A small voice coil shakes a muscle through the wall of a prosthetic socket, and this part holds it there. The socket offers a flat pad, 46 × 28 mm, with blind pilot holes for 2.2 mm tapping screws 18 mm each side of the coil's axis. Around that axis the rubber bead of a diaphragm, 17 mm across, stands slightly proud of the pad and must be pressed down. The coil is a cylinder 20 mm across and 22 mm long, its front normally 8 mm above the pad; the fitter must be able to move it up to 4 mm closer and fix it again. Its 12 mm tip passes through the pad and moves 0.5 mm each way at 90 Hz, with 3 N. Five a year, worn against sweat.

Depth has to be adjustable, so the coil is held by friction in a split clamp and not by a shoulder. The bracket is sintered in PA12 on its foot: at five a year that needs no tool, and the thin slits come free.

The foot is 44 × 26 mm and 4 mm thick, with screw holes 36 mm apart. Its 12.6 mm opening clears the moving tip by 0.3 mm all round, while the rim presses on the diaphragm's bead. Above it, a 20.2 mm bore with a 2.7 mm wall guides the coil; its floor is 4 mm up, which leaves the 4 mm of adjustment. A bore of the coil's own 20 mm would leave no play: a sintered bore easily comes out 0.1 mm or more too small, and the closed ring below the slits can't give, so the coil would jam there. As sintering could use up the 0.2 mm too, the drawing calls for the bore to be opened to its 20.2 mm afterwards, down to its floor. To grip the coil the slit then closes by 0.2 × π = 0.6 mm of its 1.5 mm. That pushes the coil 0.1 mm off the axis, away from the slit, and still leaves the tip 0.2 mm on that side.

The top 9 mm does the clamping. A 1.5 mm slit splits it, and a 1.2 mm cross slit below frees that half of the wall from the foot. One tapping screw through the two lugs then draws it shut without bending the base.

CAD program (CadQuery, mm):

```python
"""Vibrator bracket."""

import cadquery as cq

COIL_D = 20
COIL_PLAY = 0.2  # in the bore, which is opened to its full size after sintering
COIL_FOOT = 8
VIBRATOR_TIP_D = 12
VIBRATOR_SCREWS = (-18, 18)
VIBRATOR_BASE = 4
COIL_CLAMP_X = (-8.5, 5)

r, top = COIL_D / 2 + 3, COIL_FOOT + 13
clamp_z = COIL_FOOT + 4
x0, x1 = COIL_CLAMP_X

base = (
    cq.Workplane("XY")
    .box(44, 2 * r, VIBRATOR_BASE, centered=(True, True, False))
    .edges("|Z")
    .fillet(8)
)
holder = cq.Workplane("XY").circle(r - 0.2).extrude(top)
clamp = (
    cq.Workplane("XY", origin=(x0, 0, clamp_z))
    .box(x1 - x0, r + 7, top - clamp_z, centered=False)
    .edges("|Z")
    .fillet(1.5)
)

bore = (
    cq.Workplane("XY", origin=(0, 0, VIBRATOR_BASE))
    .circle((COIL_D + COIL_PLAY) / 2)
    .extrude(top - VIBRATOR_BASE)
)
tip_hole = cq.Workplane("XY").circle((VIBRATOR_TIP_D + 0.6) / 2).extrude(VIBRATOR_BASE)
# the slit that the screw draws shut
slit = cq.Workplane("XY", origin=(0, 0, clamp_z)).box(
    1.5, r + 7, top - clamp_z, centered=(True, False, False)
)
undercut = cq.Workplane("XY", origin=(0, 0, COIL_FOOT + 2.8)).box(
    2 * r, r + 7, 1.2, centered=(True, False, False)
)

base_screws = (
    cq.Workplane("XY")
    .pushPoints([(x, 0) for x in VIBRATOR_SCREWS])
    .circle(2.5 / 2)
    .extrude(VIBRATOR_BASE)
)
clamp_thread = (
    cq.Workplane("YZ", origin=(x0, r + 3.5, top - 4.5)).circle(1.8 / 2).extrude(-x0)
)
clamp_screw = (
    cq.Workplane("YZ", origin=(0, r + 3.5, top - 4.5)).circle(2.5 / 2).extrude(x1)
)

result = (
    base.union(holder)
    .union(clamp)
    .cut(bore)
    .cut(tip_hole)
    .cut(slit)
    .cut(undercut)
    .cut(base_screws)
    .cut(clamp_thread)
    .cut(clamp_screw)
)
```
